An electric survey aircraft needs a removable cover round its nose motor, 400 a year, that leads cooling air past motor and controller and out below, in rain and at −10 to 50 °C. Measured from the shaft's axis and the fuselage's front edge, that edge is 132 mm wide and reaches 53 mm below and 67 mm above the axis; the Ø55 motor ends 56 mm ahead of it, the Ø54 spinner starts 61 mm ahead, and a 70 × 42 mm motor plate stands 24 to 27 mm ahead. A firewall 6 mm behind the edge has a Ø3.4 hole 43.5 mm to each side of the axis for fixing from behind, and the cover must slide off forwards once the propeller is removed.

The cover carries little but its own air load, so it is moulded foam like the fuselage. The hollow widens from Ø65 at the front to 100 × 88 mm at the joint, which lets the mould's core leave to the rear and the cover slide off over the motor plate.

The inlet leaves 5 mm round the motor, a ring of 942 mm². The outlet in the chin is 56 mm wide and runs 22 mm forward from the joint, about 1,200 mm², so it doesn't choke the flow. The lip at the inlet is 3.5 mm thick; the side walls grow to about 16 mm at the joint.

Two ribs inside, about 20 mm high in front and drafted to 18 mm at the joint, line up with the firewall's holes. Each has a Ø6.1 bore, 6 mm deep, for a bonded threaded post, because a screw would not hold in foam.

CAD program (build123d, mm):

```python
"""Nose cover. X runs aft and Z up; the fuselage's front edge is at X = 118, the shaft's axis at Y = 0, Z = 67."""

import math
from bisect import bisect
from functools import cache
from build123d import *

LENGTH = 1450
BOND = 0.1
DRAFT = 1
BODY = [(62, 36, 31, 103, 67, 2, 2), (100, 58, 19, 126, 68, 2.2, 2.3), (135, 72, 11, 140, 69, 2.4, 2.7),
        (170, 82, 8, 150, 69, 2.5, 3.1), (230, 91, 6, 164, 70, 2.5, 3.6), (300, 96, 5, 174, 71, 2.6, 4.2),
        (380, 98, 5, 179, 72, 2.7, 4.5), (470, 98, 5, 180, 72, 2.8, 4.5), (600, 97, 5, 176, 72, 3, 4.5),
        (700, 94, 6, 170, 73, 3, 4.2), (790, 85, 8, 163, 75, 2.9, 3.8), (885, 73, 13, 156, 77, 2.7, 3.4),
        (985, 62, 21, 148, 80, 2.6, 3.1), (1112, 49, 31, 139, 84, 2.6, 2.9), (1230, 39, 40, 131, 84, 2.5, 2.7),
        (1330, 32, 47, 123, 83, 2.4, 2.5), (1400, 26, 53, 115, 82, 2.2, 2.2), (1432, 20, 60, 105, 81, 2, 2),
        (1445, 13, 68, 95, 81, 2, 2), (LENGTH, 5, 76, 86, 81, 2, 2)]
NOSE_FRONT, NOSE_JOINT, THRUST_Z = 62, 118, 67
INLET_D = 65
OUTLET_X = 96
OUTLET_HALF = 28
NOSE_FRAME_X = 124
NOSE_COVER_POSTS = [(-43.5, 0), (43.5, 0)]
POST_D = 6
NYLON_POST = 12


def rect(x0, x1, y0, y1, radius=0):
    with BuildSketch() as sketch:
        with Locations(((x0 + x1) / 2, (y0 + y1) / 2)):
            Rectangle(abs(x1 - x0), abs(y1 - y0))
        if radius:
            fillet(sketch.vertices(), radius)
    return sketch.sketch


def rects(width, height, centres=((0, 0),), radius=0):
    with BuildSketch() as sketch:
        with Locations(*centres):
            RectangleRounded(width, height, radius) if radius else Rectangle(width, height)
    return sketch.sketch


def discs(diameter, centres=((0, 0),)):
    with BuildSketch() as sketch:
        with Locations(*centres):
            Circle(diameter / 2)
    return sketch.sketch


def across(axis, at):
    """The sketch plane across an axis; sketches read (Y, Z), (X, Z) or (X, Y)."""
    return {"X": Plane.YZ.offset(at), "Y": Plane.XZ.offset(-at), "Z": Plane.XY.offset(at)}[axis]


def pad(sketch, axis, start, end, taper=0, at=Location(), mode=Mode.ADD):
    """Extrudes a sketch along an axis of the frame at."""
    forward = (end > start) != (axis == "Y")
    faces = [at * across(axis, start).location * (face if (face.normal_at().Z > 0) == forward else -face) for face in sketch.faces()]
    extrude(faces, abs(end - start), taper=taper, mode=mode)


def cut(sketch, axis, start, end, taper=0, at=Location()):
    pad(sketch, axis, start, end, taper, at, Mode.SUBTRACT)


def between(rows, station):
    """The sizes at a station, on curves through the rows that never overshoot."""
    k = min(max(bisect([row[0] for row in rows], station) - 1, 0), len(rows) - 2)
    rates = [[(v - u) / (b[0] - a[0]) for u, v in zip(a, b)] for a, b in zip(rows, rows[1:])]
    slopes = [rates[0], *([2 * p * q / (p + q) if p * q > 0 else 0 for p, q in zip(a, b)] for a, b in zip(rates, rates[1:])), rates[-1]]
    step = rows[k + 1][0] - rows[k][0]
    t = (station - rows[k][0]) / step
    return [(1 + 2 * t) * (1 - t) ** 2 * a + t * (1 - t) ** 2 * step * p + t * t * (3 - 2 * t) * b + t * t * (t - 1) * step * q
            for a, b, p, q in zip(rows[k], rows[k + 1], slopes[k], slopes[k + 1])]


def stations(start, end, count, round_ends=0):
    """Stations that close up gently towards no end, the last, or both."""
    ease = (lambda t: t, lambda t: math.sin(t * math.pi / 2), lambda t: (1 - math.cos(t * math.pi)) / 2)[round_ends]
    return [start + (end - start) * ease(k / count) for k in range(count + 1)]


def arch(station, middle, half, base, crown, fullness):
    """Half a superellipse across X."""
    points = []
    for k in range(13):
        c, s = math.cos(k * math.pi / 12), math.sin(k * math.pi / 12)
        reach = (abs(c) ** fullness + abs(s) ** fullness) ** (-1 / fullness)
        points.append(Vector(station, middle + half * reach * c, base + (crown - base) * reach * s))
    rise = Vector(0, 0, (crown - base) * math.pi / 12)
    return Edge.make_spline(points, [rise, -rise], parameters=list(range(13)), scale=False)


def body_section(station, inset=0):
    _, half, belly, back, widest, above, below = between(BODY, station)
    return Wire([arch(station, 0, half - inset, widest, back - inset, above), arch(station, 0, half - inset, widest, belly + inset, below)])


@cache
def body(start, end, inset=0):
    along = stations(start, end, 24, 1) if end == LENGTH else stations(start, end, max(round((end - start) / 40), 4))
    return Solid.make_loft([body_section(station, inset) for station in along])


SIDES = (1, -1)


@cache
def make_nose_cover():
    with BuildPart() as hollow:
        loft([across("X", x) * Pos(0, THRUST_Z) * rects(wide, high, radius=r) for x, wide, high, r in
              ((NOSE_FRONT, INLET_D, INLET_D, 32), (82, 80, 74, 32), (NOSE_JOINT, 100, 88, 26))], ruled=True)
        cut(rects(24, 20, [(s * 48, THRUST_Z) for s in SIDES], 3), "X", NOSE_FRONT, NOSE_JOINT + 1, DRAFT)  # ribs for its two posts
    with BuildPart() as cover:
        add(body(NOSE_FRONT, NOSE_JOINT))
        add(hollow.part, mode=Mode.SUBTRACT)
        cut(rect(OUTLET_X, NOSE_JOINT + 10, -OUTLET_HALF, OUTLET_HALF, 8), "Z", 0, THRUST_Z)
        cut(discs(POST_D + BOND, NOSE_COVER_POSTS), "X", NOSE_FRAME_X - NYLON_POST, NOSE_JOINT, at=Pos(0, 0, THRUST_Z))
    return cover.part


result = make_nose_cover()
```
